Design the turning ring of a robot reducer's output bearing; it is also the unit's outside. Depths start at the face under the output flange.

- Output flange: 80 mm outside, flat on the face, grease-tight. Four M3 screws at 45 degrees past each quarter reach 5 mm in, on a 74 mm circle.
- Sixteen M3 bolts pass right through on the same circle, at 0, 15, 30 and 60 degrees from each quarter.
- Forty crossed rollers, 4 by 3.9 mm with 0.2 mm chamfers, on a 60 mm pitch circle at 6.5 mm depth. The inner ring is 59 mm outside.
- The rollers go in singly once both rings are in place. A 5.995 mm plug then shuts their way in, held by a 2 × 12 mm pin parallel to the axis, on the 74 mm circle at 255 degrees.
- Shaft seal 59 × 68 × 5 at the back. A fixed part starts at 17 mm depth.
- Up to 810 N on one roller; 10,000 rings a year.

Rolling contact at 810 N a roller calls for hardened 100Cr6. The ring is forged, turned, drilled and tapped, hardened and ground, with the raceway ground last and the plug pinned in, so that the rollers cross the plug without a step. Ring and plug then stay together.

It is 16 mm long, 1 mm short of the fixed part. The V groove's 45 degree flanks are 2.6 mm wide, with a relief at the root. A 6 mm radial hole lets the rollers in; they measure 5.3 mm across their chamfered corners. The pin hole is blind, 13 mm deep, and the flange shuts it, so the pin can't leave.

The seal's 68 mm seat has a 20 degree lead-in. Past the lead-in it leaves 1.25 mm of steel to the 3.5 mm bolt holes, and there is as much outside them. The front face has a 0.75 mm deep groove for a 64 × 1 O-ring, and M3 threads 6 mm deep for the four screws.

The part in build123d (millimetres):

```python
"""Outer ring. The main bearing's outer ring, which is the unit's outside.

z = 0 is the output flange's outer face, and +z runs to the back. The ring's front face, where the brief's depths start, is at z = 3.
"""

from math import cos, pi, radians, sin, tan
from build123d import *

OUTSIDE_D = 80
EDGE = 0.3
HOLE_EDGE = 0.15
THREAD_EDGE = 0.1
FLANGE_T = 3
FLANGE_EDGE = 0.5
FLANGE_PCD = 74
BOLT_HOLE_D = 3.5
QUARTERS = (0, 90, 180, 270)
FLANGE_HOLE_ANGLES = [q + a for q in QUARTERS for a in (0, 15, 30, 60)]
FLANGE_SCREW_ANGLES = [q + 45 for q in QUARTERS]
OUTER_END = 19
OUTER_BORE = 61
RACE_D = 60
RACE_Z = 9.5
ROLLER_D = 4
RACE_PLAY = 0.005  # taken up by the choice of roller grade
RACE_HALF = (ROLLER_D + RACE_PLAY) / 2 / cos(pi / 4)
RELIEF_W = 1  # at the root of each V
RELIEF_DEPTH = 3  # from the pitch circle
PLUG_ANGLE = 255
PLUG_D = 6
PIN_D = 2
PIN_HOLE_DEPTH = 13  # blind, and shut by the flange, so that the pin can't leave
SEAL_D = 68  # shaft seal 59 x 68 x 5
SEAL_W = 5
SEAL_FROM = OUTER_END - SEAL_W
SEAL_LEAD_IN = 0.5  # in the seat, a side
SEAL_LEAD_ANGLE = 20  # to DIN 3760
SEAL_LEAD_L = SEAL_LEAD_IN / tan(radians(SEAL_LEAD_ANGLE))
SEAT_FILLET = 0.5
LIP_ROOM_D = 64
LIP_ROOM_DEPTH = 0.7
GROOVE_W = 1.3
GROOVE_DEPTH = 0.75
FLANGE_ORING_D = 64
PITCH = {2.5: 0.45, 3: 0.5}
OUTER_THREAD = (3, 6, 7.5)  # size, thread depth, drilled depth
DRILL_POINT = 140
HSS_POINT = 118


def polar(r, angle):
    return r * cos(radians(angle)), r * sin(radians(angle))


def on_circle(d, angles, z, facing=1):
    """Places on a bolt circle, on a face at z that looks toward +z (1) or -z (-1)."""
    return [Pos(*polar(d / 2, a), z) * Rot(0 if facing > 0 else 180, 0, 0) for a in angles]


def corners(sketch, *points):
    return [sketch.vertices().sort_by_distance((r, z, 0))[0] for r, z in points]


def vee(land_r, way):
    """A raceway's section, z rising: two 45 degree flanks and a relief; way is 1 outward, -1 inward."""
    mouth = RACE_HALF - abs(land_r - RACE_D / 2)
    foot = RACE_D / 2 + way * (RACE_HALF - RELIEF_W / 2)
    root = RACE_D / 2 + way * RELIEF_DEPTH
    half = [(land_r, mouth), (foot, RELIEF_W / 2), (root, RELIEF_W / 2)]
    return [(r, RACE_Z - h) for r, h in half] + [(r, RACE_Z + h) for r, h in half[::-1]]


def tap_drill(d):
    return round(d - PITCH[d], 2)


def drilled_hole(d, depth, core_d, core_depth, edge, point_angle):
    """The room of a blind hole under z = 0: a countersink, d to depth, the drill's core beyond, and its point."""
    point = core_d / 2 / tan(radians(point_angle / 2))
    section = [(0, 0), (0, -core_depth - point), (core_d / 2, -core_depth), (core_d / 2, -depth), (d / 2, -depth), (d / 2, -edge), (d / 2 + edge, 0)]
    with BuildPart(mode=Mode.PRIVATE) as room:
        with BuildSketch(Plane.XZ):
            Polygon(*dict.fromkeys(section), align=None)
        revolve(axis=Axis.Z)
    return room.part


def tapped_hole(d, thread, drilled):
    return drilled_hole(d, thread, tap_drill(d), drilled, THREAD_EDGE, DRILL_POINT)


out, bore, seat, room = OUTSIDE_D / 2, OUTER_BORE / 2, SEAL_D / 2, LIP_ROOM_D / 2
with BuildPart() as ring:
    # raceway and seal seat
    with BuildSketch(Plane.XZ) as section:
        Polygon((out, FLANGE_T), (out, OUTER_END), (seat + SEAL_LEAD_IN, OUTER_END), (seat, OUTER_END - SEAL_LEAD_L), (seat, SEAL_FROM), (room, SEAL_FROM),
                (room, SEAL_FROM - LIP_ROOM_DEPTH), (bore, SEAL_FROM - LIP_ROOM_DEPTH), *vee(bore, 1)[::-1], (bore, FLANGE_T), align=None)
        chamfer(corners(section, (out, FLANGE_T), (out, OUTER_END)), FLANGE_EDGE)
        chamfer(corners(section, (bore, FLANGE_T)), EDGE)
        fillet(corners(section, (seat, SEAL_FROM), (room, SEAL_FROM - LIP_ROOM_DEPTH)), SEAT_FILLET)
    revolve(axis=Axis.Z)
    # O-ring groove
    with BuildSketch(Plane.XY.offset(FLANGE_T)):
        Circle(FLANGE_ORING_D / 2 + GROOVE_W)
        Circle(FLANGE_ORING_D / 2, mode=Mode.SUBTRACT)
    extrude(amount=GROOVE_DEPTH, mode=Mode.SUBTRACT)
    with Locations(on_circle(FLANGE_PCD, FLANGE_HOLE_ANGLES, FLANGE_T, -1) + on_circle(FLANGE_PCD, FLANGE_HOLE_ANGLES, OUTER_END)):
        CounterSinkHole(BOLT_HOLE_D / 2, BOLT_HOLE_D / 2 + HOLE_EDGE, counter_sink_angle=90)
    with Locations(on_circle(FLANGE_PCD, FLANGE_SCREW_ANGLES, FLANGE_T, -1)):
        add(tapped_hole(*OUTER_THREAD), mode=Mode.SUBTRACT)
    # loading hole and the hole for its pin
    with Locations(Rot(0, 0, PLUG_ANGLE) * Pos(out, 0, RACE_Z) * Rot(0, 90, 0)):
        CounterSinkHole(PLUG_D / 2, PLUG_D / 2 + EDGE, out - RACE_D / 2, 90)
    with Locations(on_circle(FLANGE_PCD, [PLUG_ANGLE], FLANGE_T, -1)):
        add(drilled_hole(PIN_D, PIN_HOLE_DEPTH, PIN_D, PIN_HOLE_DEPTH, EDGE, HSS_POINT), mode=Mode.SUBTRACT)

result = ring.part
```
